A flat strain wave gear without a housing turns a robot's wrist. This part fixes its outer ring to the forearm's left ear and carries the input shaft's outer bearing.

Datum is the ring's outer face on the gear axis; x points to the hand. The ring is 60 mm across, with eight M3 clearance holes on 54 mm, and sits in the ear's 60 mm bore. Behind the ring, which is 5 mm thick, the 3 mm flange of a steel stub has the M3 threads. The thin flexing cup inside it, 44 mm across, ends level with the datum. The ear's outer face lies 2 mm outside, with M4 threads at radius 36 mm, at 135, 165, 195 and 225° from x. Towards the hand the ear ends at radius 39.5.

The bearing is 10 × 19 × 5 mm, its inner face level with the datum. A pulley starts 4.4 mm outside the ear, and its 12.5 mm boss reaches in to the bearing. A cover's screw boss, 8 mm across, stands on the ear at x 33.5.

Peak torque is 37 N m. 400 a year, greased.

The plate must be thin, hold a bearing tightly and take countersunk screws, so it is C45, milled from flat bar and blackened. The spigot and the bearing seat are cut in one set-up, because the gear needs them on one axis.

Outside the ear it is 4 mm thick, 0.4 mm clear of the pulley. A spigot 2 mm deep, 0.02 mm under 60 mm, centres it in the bore and bears on the gear ring. The bearing seat is 0.008 mm tight, and a 17 mm hole behind it passes the pulley's boss. A recess 46 mm across and 0.5 mm deep keeps the plate off the flexing cup.

Four M4 sit in lugs on the forearm's side, where the ear has metal. As all four are on one side, the plate would slip round a point among them, where the lines from the first to the third and from the second to the fourth cross. Each line is 36 mm long, so each screw must grip with 37 / (2 × 0.036) = 514 N. Tightened to 4 kN on dry faces, at a friction of 0.15, it grips 600 N. If grease lets the plate slip, the spigot bears on the bore, and 37 / (4 × 0.036) = 257 N each is enough. Eight M3 hold the gear ring. All heads are countersunk, to stay under the belt. A 10 mm notch clears the cover's boss.

The model, in CadQuery:

```python
"""J5 gear plate."""

import math
import cadquery as cq

FOREARM = 430
INPUT_RING_GRIP = 0.008
JOURNAL_PLAY = 0.02
SEAM = 0.5  # depth of the recess over the cup, and how far cutters run past the plate
CLEARANCE = {2.5: 2.9, 3: 3.4, 4: 4.5, 5: 5.5, 6: 6.6, 8: 9, 10: 11}

SIZE_17 = (60, 5, 54, 8, 3)  # diameter, width, pcd, screws, screw
INPUT_BEARING = (10, 19, 5)
FORK_GAP = 34
FORK_SPLIT = 44
FORK_SCREWS = [(267, 43.5), (267, -43.5), (367, 41), (367, -41), (463.5, 0)]
GEAR_STUB = (53, 3, 46)
GEAR_PLATE, GEAR_PLATE_SCREWS = (31.5, 4, 6, 10), (36, (135, 165, 195, 225))  # radius, thickness, lugs, notch for the cover's boss; radius, angles
J5_SEAT_Y = FORK_GAP + GEAR_STUB[1] + SIZE_17[1]


def polar(x, y, r, angle):
    return x + r * math.cos(math.radians(angle)), y + r * math.sin(math.radians(angle))


def countersink(screw):
    return round(2.24 * screw + 0.04, 1)


GEAR_PLATE_LUGS = [polar(0, 0, GEAR_PLATE_SCREWS[0], angle) for angle in GEAR_PLATE_SCREWS[1]]
GEAR_PLATE_SOLE = J5_SEAT_Y - FORK_SPLIT
GEAR_PLATE_TOP = GEAR_PLATE_SOLE - GEAR_PLATE[1]
GEAR_PLATE_OUTLINE = [(0, 0, GEAR_PLATE[0]), *((*p, GEAR_PLATE[2]) for p in GEAR_PLATE_LUGS)]


def outline(plane, circles):
    """Circles (u, v, r) joined by their tangents, anticlockwise."""
    following = circles[1:] + circles[:1]
    normals = [
        math.degrees(math.atan2(vb - va, ub - ua) - math.acos((ra - rb) / math.hypot(ub - ua, vb - va)))
        for (ua, va, ra), (ub, vb, rb) in zip(circles, following)
    ]
    path = plane.moveTo(*polar(*circles[0], normals[-1]))
    for a, b, start, end in zip(circles, following, normals[-1:] + normals[:-1], normals):
        middle = start + (end - start) % 360 / 2
        path = path.threePointArc(polar(*a, middle), polar(*a, end)).lineTo(*polar(*b, end))
    return path.close()


# Plate with its lugs, and the journal on its sole
plate = outline(cq.Workplane("XY", origin=(0, 0, GEAR_PLATE_TOP)), GEAR_PLATE_OUTLINE).extrude(GEAR_PLATE[1])
journal = (
    cq.Workplane("XY", origin=(0, 0, GEAR_PLATE_SOLE))
    .circle((SIZE_17[0] - JOURNAL_PLAY) / 2)
    .extrude(-GEAR_PLATE_SOLE)
)
plate = plate.union(journal)

# Recess over the cup, bearing seat with its lead-in, and the bore through
recess = GEAR_STUB[2] / 2
seat = (INPUT_BEARING[1] - INPUT_RING_GRIP) / 2
bore = (INPUT_BEARING[1] - 2) / 2
lead = 0.3
plate = plate.cut(
    cq.Workplane("XZ")
    .polyline([
        (0, 0),
        (recess, 0),
        (recess, -SEAM),
        (seat + lead, -SEAM),
        (seat, -SEAM - lead),
        (seat, -INPUT_BEARING[2]),
        (bore, -INPUT_BEARING[2]),
        (bore, GEAR_PLATE_TOP - SEAM),
        (0, GEAR_PLATE_TOP - SEAM),
    ])
    .close()
    .revolve(360, (0, 0), (0, 1))
)

# Notch for the cover's boss, open at the rim
notch_length = 6
plate = plate.cut(
    cq.Workplane("XY", origin=(FORK_SCREWS[-1][0] - FOREARM + notch_length / 2, 0, GEAR_PLATE_TOP - SEAM))
    .slot2D(notch_length + GEAR_PLATE[3], GEAR_PLATE[3])
    .extrude(SEAM - GEAR_PLATE_TOP)
)

# Countersunk screws into the gear set and through the lugs
plate = (
    plate.faces("<Z").workplane(origin=(0, 0, 0))
    .polarArray(SIZE_17[2] / 2, 180 / SIZE_17[3], 360, SIZE_17[3])
    .cskHole(CLEARANCE[SIZE_17[4]], countersink(SIZE_17[4]), 90)
    .faces("<Z").workplane(origin=(0, 0, 0))
    .pushPoints(GEAR_PLATE_LUGS)
    .cskHole(CLEARANCE[4], countersink(4), 90)
)

result = plate
```
